- Links three things at the right edge of a robot's sliding door: rail carriage, drive belt and door leaf.
- Datum: centre of the carriage's outer face, which has four M3 threads on 20 × 20 mm.
- Belt: its clamp lies inboard of the plane of that face, with the belt's pitch line 97.7 mm behind the datum. The clamp's two screw holes are 88.7 mm behind, 11 mm apart in height, centred 0.5 mm up.
- Leaf: two bosses end 28 mm ahead, 17 mm outboard, at 18 mm below and 10 mm above.
- On its way to the leaf it passes an upright slot, 17 to 20 mm ahead, that reaches from 5 mm inboard to 7 mm outboard of the datum face.
- The leaf's side wall leaves 22 mm outboard.
- It travels 320 mm. The belt pulls with up to 48 N.
- At each end of the travel it trips an inductive switch with a range of 2.5 mm on steel. The switch sits 34 mm behind the datum and 0.5 mm up, with its face 1.5 mm inboard of the plane of the datum face.
- 3,000 a year.

Seen from above, the three joints lie on a straight line with one short step outward at the front. One strip of 2 mm steel with a single bend therefore does it, laser-cut, bent and zinc-plated. The material is S355.

The flat blade lies on the carriage and runs edge-on through the slot, so it fills 2 of the slot's 12 mm and leaves the rest to a dust seal. Ahead of the slot it bends outward into a foot that reaches 21 mm and meets the two bosses.

Toward the belt the blade narrows to an arm 20 mm high. The belt pulls along the arm's height, its stiff direction: 48 N × 83 mm / 133 mm³ = 30 MPa at the carriage's edge. The arm also closes the open side of the belt clamp, and its steel trips the end switches from 1.5 mm away.

All holes are 3.6 mm, so the leaf can be lined up before the screws are tightened.

The model, in build123d:

```python
"""Right upper bracket."""

import functools
import math
from build123d import *

def pair(x, *rest):
    """A place on the right and its mirror on the left."""
    return [(x, *rest), (-x, *rest)]


def four(x, y):
    return pair(x, -y) + pair(x, y)


WIDE = {3: 3.6, 4: 4.8, 5: 5.8, 6: 7}  # ISO 273, coarse
UPRIGHT_X = 166
WEB = 5
WEB_X = UPRIGHT_X + WEB
RAIL_Y = -158
RAIL_PITCH = 25
RAIL_HOLES = 28
RAIL_Z = 259
RAIL_SCREWS_Z = [RAIL_Z + k * RAIL_PITCH for k in range(0, RAIL_HOLES, 3)]
BUFFERS_Z = [RAIL_SCREWS_Z[k] for k in (0, 4, 9)]
BUFFER_D = 9.6
CARRIAGE_L = 45.4
CARRIAGE_H = 13
CARRIAGE_HOLES = four(10, 10)
LOWER_CARRIAGE, UPPER_CARRIAGE = BUFFERS_Z[0] + (BUFFER_D + CARRIAGE_L) / 2, BUFFERS_Z[2] - (BUFFER_D + CARRIAGE_L) / 2
BLADE_X, BLADE_T = WEB_X + CARRIAGE_H, 2
BELT_PITCH = 3
PULLEY_TEETH = 30
PITCH_R = BELT_PITCH * PULLEY_TEETH / (2 * math.pi)
SHAFT_Z = 556
LOWER_SHAFT_Y = -86
UPPER_SHAFT_Y = -46
LOWER_CLAMP, UPPER_CLAMP = SHAFT_Z - 90 * BELT_PITCH, SHAFT_Z + 117 * BELT_PITCH
GRIP = (18, 12.1)
GRIP_SCREWS = pair(5.5, -9)
UPPER_FOOT = dict(x=201, y=-186, z=(UPPER_CARRIAGE - 18, UPPER_CARRIAGE + 10), tip=205)
LOWER_FOOT = dict(x=175.5, y=-203, z=(LOWER_CARRIAGE - 1, LOWER_CARRIAGE + 23), tip=171)
FOOT_END = 5


def facing(point, way, across=None):
    """The plane at a point that looks along way."""
    return Plane(point, across or ((0, 1, 0) if abs(way[0]) > 0.99 else (1, 0, 0)), way)


BACK = (0, 1, 0)
RIGHT = (1, 0, 0)


def folded(t, *line):
    """The section of a sheet with bends of radius t; the metal lies left of the line."""
    line = [Vector(p) for p in line]
    ways = [(b - a).normalized() for a, b in zip(line, line[1:])]
    left = [Vector(-w.Y, w.X) * t for w in ways]
    other = [p + (a + b) / (1 + a.dot(b) / t**2) for p, a, b in zip(line, [Vector(), *left], [*left, Vector()])]
    with BuildSketch() as section:
        Polygon(*line, *other[::-1], align=None)
        for p, q, a, b in zip(line[1:], other[1:], ways, ways[1:]):
            outer, inner = (p, q) if a.cross(b).Z > 0 else (q, p)
            fillet(section.vertices().sort_by_distance(outer)[0], 2 * t)
            fillet(section.vertices().sort_by_distance(inner)[0], t)
    return section.sketch


def drill(d, places):
    """Through holes in the part that is being built."""
    with Locations(*places):
        Hole(d / 2)


@functools.cache
def door_bracket(upper):
    """A blade from the belt clamp over the carriage and out through the slot, with a foot for the leaf. Its origin lies on the carriage."""
    foot, z, clamp, shaft = (UPPER_FOOT, UPPER_CARRIAGE, UPPER_CLAMP, UPPER_SHAFT_Y) if upper else (LOWER_FOOT, LOWER_CARRIAGE, LOWER_CLAMP, LOWER_SHAFT_Y)
    front, tip, belt = foot["y"] - RAIL_Y, foot["tip"] - BLADE_X, shaft - PITCH_R - RAIL_Y
    line = [(0, belt + 4), (0, front), (tip, front)] if upper else [(tip, front), (BLADE_T, front), (BLADE_T, belt + 4)]
    with BuildPart() as bracket:
        with BuildSketch():
            add(folded(BLADE_T, *line))
        extrude(amount=40, both=True)
        with BuildSketch(Plane.YZ) as side:
            Rectangle(30, 30)
            with Locations((-10, sum(foot["z"]) / 2 - z)):
                Rectangle(-front, foot["z"][1] - foot["z"][0] + 2 * FOOT_END, align=(Align.MAX, Align.CENTER))
            with Locations((0, clamp - z)):
                Rectangle(belt + 4, GRIP[0] + 2, align=(Align.MIN, Align.CENTER))
            fillet(side.vertices(), 2)
        extrude(amount=40, both=True, mode=Mode.INTERSECT)
        drill(WIDE[3], [facing((0, y, v), RIGHT) for y, v in CARRIAGE_HOLES + [(belt + y, clamp - z + v) for v, y in GRIP_SCREWS]])
        drill(WIDE[3], [facing((foot["x"] - BLADE_X, front, v - z), BACK) for v in foot["z"]])
    return bracket.part


result = door_bracket(True)
```
